Squeezing this handle with up to about 350 N locks a pair of clamp pliers, and it then carries 7.4 kN between two of its pivots. Measured from the jaw's pivot (6 mm rivet, jaw 7 mm thick), with x rearward and y toward the other handle, a 5 mm thick link pivots at (33, 15.7) on a 6.5 mm rivet and a release lever, 9 mm wide outside, pivots at (58.5, 16.8) on a 3.5 mm rivet, its flat floor resting in the handle 4.1 mm below that pivot and falling 4.5° rearward. The link folds 50° and its nose must find a stop here; the other handle's underside is at y = 33.5 when locked, sloping down ahead of x = 60 to y = 19 above the jaw's pivot, the hand is gloved, and 60,000 handles a year go into damp workshops.

A channel open toward the other handle gives the hand a smooth back and leaves room inside for link and lever. I press it from 2 mm C45, harden it and plate it with satin nickel against the damp. The body is 13.4 mm wide, so the 9 mm lever has 0.2 mm a side.

The jaw is thinner than the lever, so the front steps in to two ears 7.4 mm apart. The web ends behind them to let the jaw through. Each ear has a 7.5 mm radius round its hole, and bearing on the rivet is 7400 / (2 × 2 × 6) = 310 MPa.

The back curves at 100 mm radius and then runs straight at 4.5°, where the lever's floor lies flat. Its inner face also stops the link's nose. The holes go through both walls after forming, so that they line up. The grip ends about 141 mm behind the jaw's pivot.

The model, in CadQuery:

```python
"""Moving handle.

x runs rearward and y toward the other handle; the jaw's pivot is at B, (-8, -43), not at the origin.
"""

import math

import cadquery as cq

B = (-8, -43)  # moving handle on the jaw
C = (25, -27.3)  # link in the moving handle, 0.6 mm past the line from B to the link's far end when locked
E = (50.5, -26.2)  # release lever
PLAY = 0.2  # on each side of the jaw
JAW_T = 7
GAP = JAW_T / 2 + PLAY  # half the room between the ears
SHEET = 2
BACK_CENTRE, BACK_R, BACK_RISE, BACK_FALL = (59, -133.3), 100, 22, -4.5
WEB_X = 0.8  # the web ends behind the ears
STEP_FROM, STEP_TO = -22, -10  # along the front line, from the arc
HANDLE_W, HANDLE_R, EAR_W, EAR_R = 6.7, 4.5, GAP + SHEET, 7.5
HANDLE_EDGE = [(WEB_X, -55, 0), (WEB_X, -47.6, 0), (-5.2, -49.9, 0), (-11, -36.2, 0), (31, -18, 30), (67, -17.8, 150), (97, -23.7, 200),
               (133, -32.5, 5), (132, -45, 0), (40, -45, 0)]
HANDLE_RIVET = (6, 8.2, 1.9, 2 * EAR_W)
LINK_RIVET = (6.5, 8.4, 1.9, 2 * HANDLE_W)
LEVER_RIVET = (3.5, 5, 1.2, 2 * HANDLE_W)
MOVING_HANDLE_HOLES = [(B, HANDLE_RIVET[0] + 0.1), (C, LINK_RIVET[0] + 0.1), (E, LEVER_RIVET[0] + 0.1)]


def outline(corners):
    """A sketch from corners (x, y, radius)."""
    points = [(x, y) for x, y, _ in corners]
    sketch = cq.Sketch().polygon(points + points[:1])
    for x, y, r in corners:
        if r:
            sketch = sketch.reset().vertices(cq.selectors.NearestToPointSelector((x, y, 0))).fillet(r)
    return sketch.reset()


def section(depth, half, back_r, belly_r, wall=0):
    """A rounded box that reaches from the back to the belly along x, less a wall all round."""
    return (
        cq.Sketch()
        .push([(depth / 2, 0)])
        .rect(depth - 2 * wall, 2 * (half - wall))
        .reset()
        .vertices("<X")
        .fillet(back_r - wall)
        .reset()
        .vertices(">X")
        .fillet(belly_r - wall)
        .reset()
    )


def back_plane(angle):
    """Square to the moving handle's back where it rises at this angle."""
    c, s = math.cos(math.radians(angle)), math.sin(math.radians(angle))
    origin = (BACK_CENTRE[0] - BACK_R * s, BACK_CENTRE[1] + BACK_R * c, 0)
    return cq.Plane(origin=origin, xDir=(-s, c, 0), normal=(c, s, 0))


def moving_hull(wall=0):
    front, rear = back_plane(BACK_RISE), back_plane(BACK_FALL)
    wide = section(35, HANDLE_W, HANDLE_R, 4, wall)
    narrow = section(35, EAR_W, 4, 4, wall)
    grip = cq.Workplane(rear).placeSketch(wide).extrude(90)
    bend = (
        cq.Workplane(rear)
        .placeSketch(wide)
        .revolve(BACK_RISE - BACK_FALL, (-BACK_R, 0, 0), (-BACK_R, 1, 0))
    )
    neck = (
        cq.Workplane(front)
        .placeSketch(
            wide,
            wide.moved(cq.Location(cq.Vector(0, 0, STEP_TO))),
            narrow.moved(cq.Location(cq.Vector(0, 0, STEP_FROM))),
            narrow.moved(cq.Location(cq.Vector(0, 0, STEP_FROM - 20))),
        )
        .loft(ruled=True)
    )
    return grip.union(bend).union(neck)


edge = (
    cq.Workplane("XY")
    .placeSketch(outline(HANDLE_EDGE))
    .extrude(15, both=True)
    .union(cq.Workplane("XY").center(*B).circle(EAR_R).extrude(15, both=True))
)
jaw_room = (
    cq.Workplane("XY", origin=(WEB_X - 30, B[1], 0))
    .box(30, 30, 2 * GAP, centered=(False, True, True))
)

handle = moving_hull().cut(moving_hull(SHEET)).intersect(edge).cut(jaw_room)
for centre, d in MOVING_HANDLE_HOLES:
    handle = handle.cut(cq.Workplane("XY").center(*centre).circle(d / 2).extrude(15, both=True))

result = handle
```
